The job is a hinge pin for a folding carrying handle; each cassette has two, so 6,000 a year.

Measure from the middle of the pin. It lies across an aluminium tray 112 mm wide, in 4.1 mm holes through two rims that reach from 49.5 to 56 mm on each side. The holes are countersunk from outside for M2.5 x 6 countersunk screws with 5.6 mm heads. These screws hold the pin from both ends, and their heads must seat on the tray, not on the pin. The handle's two eyes have 4.3 mm bores, are 9 mm long, and are centred 44.75 mm from the middle.

The handle pulls with 105 N, shared by both eyes, and swings by hand a few times a day. The pin is washed in water at up to 60 °C, and must slide in from one side.

Because the pin must slide through both rims and both eyes, it is a plain 4 mm bar with 0.2 mm chamfers. Stainless 303 stands the washing, and it turns and taps cleanly.

Its length is 108 mm, so each end stops 2 mm inside the tray's face. A screw head is 1.55 mm deep and therefore seats on the tray before it reaches the pin. The screw still has nearly 4 mm of thread in the pin. Each end is tapped M2.5, 6 mm deep in a 7.5 mm drilling, with a small countersink. This leaves a 0.75 mm wall round the thread.

The pin bears on each rim over 4.5 mm, about 7 mm outboard of the eye's centre. Bending is 52.5 N x 7 mm = 370 N mm, or 59 MPa in the solid bar. The drilling ends 46.5 mm from the middle, outboard of the eyes' centres, where the moment has begun to fall.

The model, in CadQuery:

```python
"""Hinge rod."""

import cadquery as cq

M2_5 = 2.5
ROD_D = 4
ROD_L = 108
ROD_CSK = 3
ROD_THREAD, ROD_DRILL, ROD_DRILL_DEPTH, ROD_CHAMFER = 6, 2.05, 7.5, 0.2

rod = (
    cq.Workplane("XY")
    .circle(ROD_D / 2)
    .extrude(ROD_L / 2, both=True)
    .edges("%CIRCLE and (>Z or <Z)")
    .chamfer(ROD_CHAMFER)
)

for end in ("<Z", ">Z"):
    rod = (
        rod.faces(end).workplane()
        .cskHole(M2_5, ROD_CSK, 90, depth=ROD_THREAD)
        .faces(end).workplane()
        .hole(ROD_DRILL, ROD_DRILL_DEPTH)
    )

result = rod
```
